This single-use ultracentrifuge vessel holds a watery sample. Heights are from its outside bottom, in mm.

- Rotor cavity: 25.4, bottom radius 12.7.
- Spacer: rests on a shoulder at 66; hollow 23.4 at 66.3, its wall bulging inwards on a 9 mm radius up to 17 at 71.1 (there leaning in 15°), then a 7 mm radius dome into an 8.6 bore at 75.8, its edge rounded. Its ceiling at 82.6 bears on the plug only.
- Stiff plug from above: 12° a side cone, 7.4 at 80.6 and 6.85 at 79.3; O-ring at 78.3 needing a 6.4 bore; land 5.9 ±0.04 down to 76.87; 45° slope out to a 6.18 ±0.04 flare, 76.73 to 76.33, which must snap in and hold; 8° nose down to 74.6.
- Loads: 65 N thumb; 0.5 bar unsupported; spun, fully supported: 155 MPa liquid, plug 250 N down and 530 N sideways.
- At least 27 mL, level visible, at most 4.5 g.
- Ethanol wipes, 2 to 25 °C.
- 500,000 a year.

At 155 MPa no plastic wall carries the liquid, so this is a liner that leans on cavity and spacer. A 0.6 mm wall gives about 30 mL. At 0.5 bar its hoop stress is 0.05 × 12.1 / 0.6 = 1.0 MPa.

Medical polypropylene resists ethanol, lets the level show and gives under the snap. The body is far wider than its neck, so a moulding core couldn't come out. Injection blow moulding solves this: a core rod sizes the neck, and air forms the rest.

The rim stands at 80.6 mm, 2 mm below the ceiling. The bore follows the plug's 12° cone from 7.4 mm down to a 6 mm throat, which clears the largest land (5.94) and catches the smallest flare (6.14). Below it, a 45° edge at 76.8 mm opens into a 6.25 mm relief, which clears the largest flare. The relief is only 0.125 mm deep, so the rod strips out with 4.2% stretch. The stem is solid to its root, with 1.3 mm of wall at the throat.

The model, in build123d:

```python
"""Tube."""

from math import cos, radians, sin, tan
from build123d import *

BODY_D = 25.4
WALL = 0.6
SHOULDER_Z = 66
SHOULDER_R = 0.7
FOOT_D, FOOT_Z = 23.4, 66.3  # where the bell leaves the shoulder's ledge
WAIST_D, WAIST_Z = 17, 71.1  # where the bell turns from hollow to round
WAIST_LEAN = 15
BELL_R = 7
STEM_D = 8.6
STEM_ROOT_R = 0.6
RIM_Z, RIM_R = 80.6, 0.2
MOUTH_D = 7.4
TAPER = 12  # a side, in the stem and on the plug
THROAT_D = 6
CATCH_Z, CATCH = 76.8, 45  # the catch's edge, and its slope on tube and plug
RELIEF_D, RELIEF_H = 6.25, 1.2
LEAD_IN = 8  # of the nose
SLOPE, CATCH_SLOPE, LEAD_SLOPE = (tan(radians(angle)) for angle in (TAPER, CATCH, LEAD_IN))
BODY_R = BODY_D / 2
RELIEF_Z = CATCH_Z - RELIEF_H


def bulb_section():
    """Half section of the round bottom, body, shoulder and bell."""
    waist, shoulder, foot = (WAIST_D / 2, WAIST_Z), (BODY_R, SHOULDER_Z), (FOOT_D / 2, FOOT_Z)
    lean = Vector(-sin(radians(WAIST_LEAN)), cos(radians(WAIST_LEAN)))
    with BuildSketch() as profile:
        with BuildLine():
            RadiusArc((0, 0), (BODY_R, BODY_R), -BODY_R)
            Polyline((BODY_R, BODY_R), shoulder, foot)
            TangentArc(waist, foot, tangent=-lean)
            crown = JernArc(waist, lean, BELL_R, 90 - WAIST_LEAN) @ 1
            Polyline(crown, (0, crown.Y), (0, 0))
        make_face()
        fillet(profile.vertices().sort_by_distance(shoulder)[0], SHOULDER_R)
    return profile.sketch


def tube_outside():
    """The bulb and its stem as one solid."""
    with BuildPart() as outside:
        with BuildSketch(Plane.XZ) as profile:
            add(bulb_section())
            with Locations((0, WAIST_Z)):
                Rectangle(STEM_D / 2, RIM_Z - WAIST_Z, align=Align.MIN)
            side = profile.edges().filter_by(Axis.Y).sort_by_distance((STEM_D, RIM_Z))[0]
            fillet(side.vertices().sort_by(Axis.Y)[0], STEM_ROOT_R)
            fillet(profile.vertices().sort_by_distance((STEM_D, RIM_Z))[0], RIM_R)
        revolve(axis=Axis.Z)
    return outside.part


def stem_bore(throat_d):
    """Relief, catch, throat and tapered seat as one solid, from inside the bell up to the rim."""
    floor_top_z = CATCH_Z - (RELIEF_D - THROAT_D) / 2 / CATCH_SLOPE
    flank = (RELIEF_D - throat_d) / 2 / CATCH_SLOPE
    with BuildPart() as bore:
        with BuildSketch(Plane.XZ):
            Polygon((0, WAIST_Z), (throat_d / 2, WAIST_Z), (throat_d / 2, RELIEF_Z), (RELIEF_D / 2, RELIEF_Z + flank),
                    (RELIEF_D / 2, floor_top_z), (throat_d / 2, floor_top_z + flank),
                    (throat_d / 2, RIM_Z - (MOUTH_D - throat_d) / 2 / SLOPE), (MOUTH_D / 2, RIM_Z), (0, RIM_Z),
                    align=None)
        revolve(axis=Axis.Z)
    return bore.part


with BuildPart() as room:
    with BuildSketch(Plane.XZ):
        add(bulb_section())
    revolve(axis=Axis.Z)
    offset(amount=-WALL)
# The stem is solid to its root, and the inside of the bell rises all the way to the bore
with BuildPart() as tube:
    add(tube_outside())
    add([room.part, stem_bore(THROAT_D)], mode=Mode.SUBTRACT)

result = tube.part
```
